In our wafer robot the arm rides on top of a part that rises and sinks through the body's cover. Please design that part.

It stands on the lift carriage; datum is the carriage's top, on the arm's axis. It passes through a 90 mm round opening in the fixed cover, travels 340 mm and should nearly close the gap, to hold back particles. The arm's underside turns 380 mm above the datum.

Inside runs the arm's shaft, 50 mm across, on two thin bearings of 50 x 65 x 7 mm. The lower one starts 1 mm above the datum, and its outer ring is pushed down by a wave spring 2.5 mm high. The upper one ends 376 mm up. Both seats must be in line. The carriage takes six screws and two 4 mm dowels on a 76 mm circle.

Worst case: the lift presses with 2,000 N on something under the elbow, 181 mm off the axis. Twenty a year, in cleanroom air.

Everything about this part is round, so I turn it from thick 6061-T6 tube, half from each end, and anodise it. Turning it round could put the seats out of line, so each half's outside and seat are cut in one setting, and for the second half I clock the finished outside true to 0.02 mm, both near the chuck and at mid-length. It is 378 mm long, 2 mm short of the turning arm.

The outside is 88 mm, which leaves a 1 mm gap in the cover's opening. The bore is 60 mm: 5 mm clear of the shaft all round, and small enough to leave a 2.5 mm shoulder at each 65 mm bearing seat. The upper seat is 9 mm deep and sinks its bearing 2 mm. The lower is 10.5 mm deep, for the bearing, its spring and the 1 mm of float. The bearings' middles are 368 mm apart, which keeps the arm from tilting.

The blocked arm gives 2,000 N x 181 mm = 362 N m. At the lower seat, the thinnest ring, that is about 8 MPa. The wall is thick for the screws' sake: beside the seat, the six M5 threads keep at least 3 mm of metal on either side.

CAD program (OpenSCAD, mm):

```openscad
// Column.

$fn = 192;

FLANGE_Z = 745;
LIFT_RANGE = [-5, 335];
BUFFER_H = 10;
CARRIAGE_TOP = FLANGE_Z - LIFT_RANGE[1] - BUFFER_H;
COLUMN_D = 88;
COLUMN_BORE = 60;
COLUMN_TOP = 778;
COLUMN_BOLTS = 76;
COLUMN_BEARING = [50, 65, 7];
COLUMN_SPRING = [64.5, 57, 0.7, 2.5];
LOW_BEARING_UP = 1;  // the column's lower bearing floats so far over the carriage plate

length = COLUMN_TOP - CARRIAGE_TOP;
seat = COLUMN_BEARING[1];
width = COLUMN_BEARING[2];
low_seat = LOW_BEARING_UP + width + COLUMN_SPRING[3];  // the outer ring slides here, under its wave washer
high_seat = length - width - 2;
edge = 0.5;  // chamfer at both ends
eps = 0.01;

module ring(circle, count, start = 0) {
    for (k = [0 : count - 1])
        rotate([0, 0, start + 360 * k / count])
            translate([circle / 2, 0, 0])
                children();
}

// A blind hole up from the bottom face.
module drill(d, depth) {
    translate([0, 0, -eps])
        cylinder(d = d, h = depth + eps);
}

module tube() {
    rotate_extrude()
        polygon([
            [seat / 2 + edge, 0],
            [COLUMN_D / 2 - edge, 0],
            [COLUMN_D / 2, edge],
            [COLUMN_D / 2, length - edge],
            [COLUMN_D / 2 - edge, length],
            [seat / 2 + edge, length],
            [seat / 2, length - edge],
            [seat / 2, high_seat],
            [COLUMN_BORE / 2, high_seat],
            [COLUMN_BORE / 2, low_seat],
            [seat / 2, low_seat],
            [seat / 2, edge]
        ]);
}

module column() {
    difference() {
        tube();
        ring(COLUMN_BOLTS, 6, 30) drill(5, 14);
        ring(COLUMN_BOLTS, 2) drill(4, 8);  // dowels
    }
}

column();
```
